Each hammer of a spice mill swings on an upright pin, 42 mm from the rotor's axis. Design that pin.

- Below: a carrier plate of 304 stainless, 6 mm thick, with a Ø8 hole. The pin must stay fixed in it, yet a worn one is pressed out from underneath.
- Above: a removable plate 4.76 mm thick with a Ø8.1 hole. It is clamped on the carrier's hub, with its underside 34 mm above the carrier, and nothing may stand out of its top.
- Hammer: eye 33.5 mm high with a Ø10.2 bore. It must stay free between the plates.
- Load at 2,840 rpm: 0.175 kg × 0.056 m × 297² = 860 N outward, 22 mm above the carrier.
- The hammer swings by up to 90° either way, in abrasive dust and without oil, because food is all round it.
- The mill is brushed clean, not soaked.
- Three per mill, 4,500 a year.

Dry swinging in grit calls for a hard surface, so the pin is turned from 420 stainless, hardened to 48 HRC and ground.

The carrier's hub keeps the two plates 34 mm apart, which leaves the hammer 0.5 mm of end play. The Ø10 journal is 33.9 mm long, since one of the full 34 mm, ground a little long, would lift the upper plate off the hub. Pressure in the eye is 860 / (10 × 33.5) = 2.6 MPa.

The foot is Ø8.03 and 5.8 mm long. Pressed 0.03 mm tight into the carrier, it cannot turn, so the wear stays on the hard journal. The upper end is Ø7.97 and 4.5 mm long. It slips into the upper plate and ends below its top face.

The pin needs the upper plate, but meets it only after leaning outward a little. The pin has (8.1 − 7.97) / 2 = 0.065 mm of play in it all round, and standing free on its foot it bends only 860 × 22² × (3 × 36 − 22) / (6 × 200,000 × 491) = 0.06 mm at that height. So the foot must be reckoned to carry the whole 860 × 22 = 18,900 N·mm at the Ø8 step, about 370 MPa. Steel of 48 HRC yields above 1,200 MPa, so the section holds. The carrier's hole does not. Over the 4.9 mm that grip once it is chamfered, its edges would bear 6 × 18,900 / (8 × 4.9²) = 590 MPa, and 304 stainless yields at about 210 MPa. So the foot gives in its hole until the upper plate catches the pin, and the bending falls toward 860 × 25 × 14 / 39 = 7,700 N·mm. The foot then leans by about 0.065 / 36 × 4.9 = 0.009 mm over that length. This is less than the 0.03 mm of the press fit, so it should stay tight, but a trial with many starts must still show that it does.

The step at the foot has a 0.3 mm radius, because a sharp inside corner is where a hardened pin would crack first. A corner of only 0.05 mm would raise the 370 MPa about threefold, to some 1,100 MPa, which is close to yielding. The 0.3 mm radius keeps it to about double, 740 MPa. The carrier's designer is asked for a 0.4 mm chamfer on top of each pin hole to clear the radius; without it, the pin could stand proud and lift the upper plate. Both ends have 0.5 mm lead-ins for pressing in and for dropping the upper plate on.

CAD program (build123d, mm):

```python
"""Hammer pin."""

from build123d import *

LEAD_IN = 0.5
CARRIER_T = 6
HUB_H = 40
PIN_D = 10
PIN_L = HUB_H - CARRIER_T - 0.1  # a little short, so that the upper plate lies on the hub
PIN_END_D = 8
PIN_END_L = 4.5
PIN_FOOT_L, PIN_PRESS = CARRIER_T - 0.2, 0.03  # a pin's foot is pressed into the carrier, so that the hammer turns on the hard journal
PIN_ROOT_R = 0.3  # between foot and journal; the carrier's hole needs a 0.4 chamfer to clear it


def outline(*corners):
    """A polygon; a corner's third number rounds it."""
    with BuildSketch() as sketch:
        with BuildLine():
            Polyline(*[c[:2] for c in corners], close=True)
        make_face()
        for c in corners:
            if len(c) > 2:
                fillet(sketch.vertices().sort_by_distance((*c[:2], 0))[0], c[2])
    face = sketch.face()
    return face if face.normal_at().Z > 0 else -face


def half_section(*corners):
    """Radii and heights of a round piece."""
    return Plane.XZ * outline(*corners)


PIN_SEATS = (  # ground: diameter, from, to
    (PIN_END_D + PIN_PRESS, LEAD_IN - PIN_FOOT_L, 0), (PIN_D, 0, PIN_L), (PIN_END_D - 0.03, PIN_L, PIN_L + PIN_END_L - LEAD_IN))

tip, top = PIN_END_D / 2 - LEAD_IN, PIN_L + PIN_END_L
seats = [(d / 2, z) for d, *ends in PIN_SEATS for z in ends]
seats[1] += (PIN_ROOT_R,)  # the inside corner at the top of the foot
with BuildPart() as pin:
    revolve(half_section((0, -PIN_FOOT_L), (tip, -PIN_FOOT_L), *seats, (tip, top), (0, top)), Axis.Z)

result = pin.part
```
